One hook keeps a tipping water tank shut on a cleaning machine. It must snap closed by itself and open with one hand. Datum: its pivot; x away from the machine, z up, mm.

- Pivot: 5 mm pin in a fork 22 wide inside, whose cheeks reach x 13 and z 18, with a radius of 8 at that corner.
- Catch: a ledge on the tank, top at z 40.8, from x -7 to 5. Below it the ledge slopes from (-2, 27) to (5, 35). The tank comes down from above.
- The seam may sit about 1 higher or lower.
- A spring, 8 outside, pushes outward at z -20. It starts at x -13 and is 20 long when shut, giving 13 N.
- Pull: 300 N upward, which must not open it.
- Wet, indoors.
- 400 a year.

300 N must not open the hook, so the catch sits straight above the pivot: the pull passes close to the pin and has next to no lever to turn it.

The nose reaches 8.5 mm over the ledge with 1.5 mm of play in height, which covers the seam's scatter. A sloped lead-in pushes the hook aside as the tank comes down. The spring sits in a 9 mm socket, 8 mm deep, below the pivot and closes it again. A tab reaches 82 mm above the pivot, and two wings stand out past the fork, for the fingers.

With the tank up, the spring tips the hook inward until the wings meet the fork, about 7° with the play at the pin. The top of an upright tab would then stand at x -4, 2 mm inside the start of the ledge's slope, and the tank could come to rest on it. So the tab leans outward, by 6 mm at its top: tipped, it stands at x 2, where the slope meets it and pushes it aside.

The stem is thinnest beside the ledge, 8 × 21 mm. The pull acts about 9 mm off its middle, which gives 12 MPa of bending and 2 MPa of tension. PA12 bears that. Printed from powder lying on its side, the hook has its layers along the pull, and a shape this irregular needs no mould for 400 a year.

CAD program (CadQuery, mm):

```python
"""Latch hook, drawn where it stands on the machine: its pivot is at x 458, y 209, z 500, with x away from the machine and z up."""

import cadquery as cq

LATCH_Y, LATCH_PIVOT = 209, (458, 500)


def outline(corners):
    """A sketch from corners (u, v) or (u, v, radius)."""
    points = [c[:2] for c in corners]
    sketch = cq.Sketch().polygon(points + points[:1])
    for u, v, radius in [c for c in corners if len(c) > 2]:
        sketch = sketch.reset().vertices(cq.selectors.NearestToPointSelector((u, v, 0))).fillet(radius)
    return sketch.reset()


def across(sketch, half, y):
    """A side view (x, z) drawn out to both sides of y."""
    return cq.Workplane("XZ", origin=(0, y + half, 0)).placeSketch(sketch).extrude(2 * half)


# The tab leans outward, so that the ledge's slope meets it even when the spring has tipped the hook inward
LATCH_HOOK = [(457, 470, 2), (476, 470, 3), (486, 482, 4), (474, 498, 4), (474, 521, 2), (471, 526, 4), (477, 582, 4), (470, 582, 1), (464, 552, 1), (461, 552, 1), (454.5, 544.3), (454.5, 542.3),
              (463, 542.3, 1.6), (463, 519, 4), (451.5, 506, 6), (451.5, 495, 6), (457, 488, 4)]
LATCH_WINGS, LATCH_SPAN = [(472, 505, 1.5), (478, 505, 2), (478, 519, 2), (472, 519, 1.5)], 54
LATCH_SPRING_Z, LATCH_WIDTH = 480, 21

pivot_hole = cq.Workplane("XZ", origin=(LATCH_PIVOT[0], LATCH_Y + 13, LATCH_PIVOT[1])).circle(5.2 / 2).extrude(26)
spring_hole = cq.Workplane("YZ", origin=(LATCH_HOOK[0][0], LATCH_Y, LATCH_SPRING_Z)).circle(9 / 2).extrude(8)

result = (
    across(outline(LATCH_HOOK), LATCH_WIDTH / 2, LATCH_Y)
    .union(across(outline(LATCH_WINGS), LATCH_SPAN / 2, LATCH_Y))
    .cut(pivot_hole)
    .cut(spring_hole)
)
```
